- Carries eight magnets on a servo motor's shaft and closes their magnetic circuit. Two cores sit end to end, the second turned by 7.5°.
- Shaft seat: 16.03 h5, plain, no key.
- Magnets: arcs 20 mm long with an inner radius of 11.43, spanning 41.5° each at a pitch of 45°. Their edges are 1.2 thick. They are bonded on and must be spaced evenly without a jig.
- Peak torque 1.9 N m per core; 6000 rpm; 105 °C.
- Flux per core: about 0.00007 Wb passes from each pole to either neighbour.
- Needed: 60,000 a year.

The magnets want a round seat with something between them. Their edges are 3.5° apart, about 0.7 mm at that radius, so eight ribs 0.6 wide fit with 0.05 a side. They rise 0.4, well below the magnets' 1.2 mm edges. Milling such ribs would be slow; a pressing tool gives them for nothing, so the core is pressed from iron powder and sintered.

It is 22.8 across, which leaves 0.03 under the magnets for adhesive. The wall to the 16 mm bore is 3.4. Over 20 mm of length that carries 0.00007 Wb at about 1 T, comfortable for iron.

The length equals one magnet row. A separate core for each row lets the 7.5° be set when they are pressed on, with one tool for both.

The bore is ground to H6 after sintering, because the torque rests on the interference: 0.03 at most, and 0.011 with the shaft at its smallest and the bore at its largest. Even that least value presses with about 24 MPa, and at a friction of 0.1 holds about 19 N m, ten times 1.9 N m, so no key is needed.

The part in build123d (millimetres):

```python
"""Rotor core."""

from build123d import *

CORE_SEAT = 16
STACK_L = 40
POLES = 8
CORE_D = 22.8
CORE_RIB_W = 0.6
CORE_RIB_H = 0.4
ROW_L = STACK_L / 2


def core_outline():
    with BuildSketch() as outline:
        Circle(CORE_D / 2)
        with PolarLocations(CORE_D / 2, POLES, 180 / POLES):  # ribs space the magnets
            Rectangle(2 * CORE_RIB_H, CORE_RIB_W)
    return outline.sketch


with BuildPart() as core:
    extrude(core_outline(), ROW_L)
    Hole(CORE_SEAT / 2)

result = core.part
```
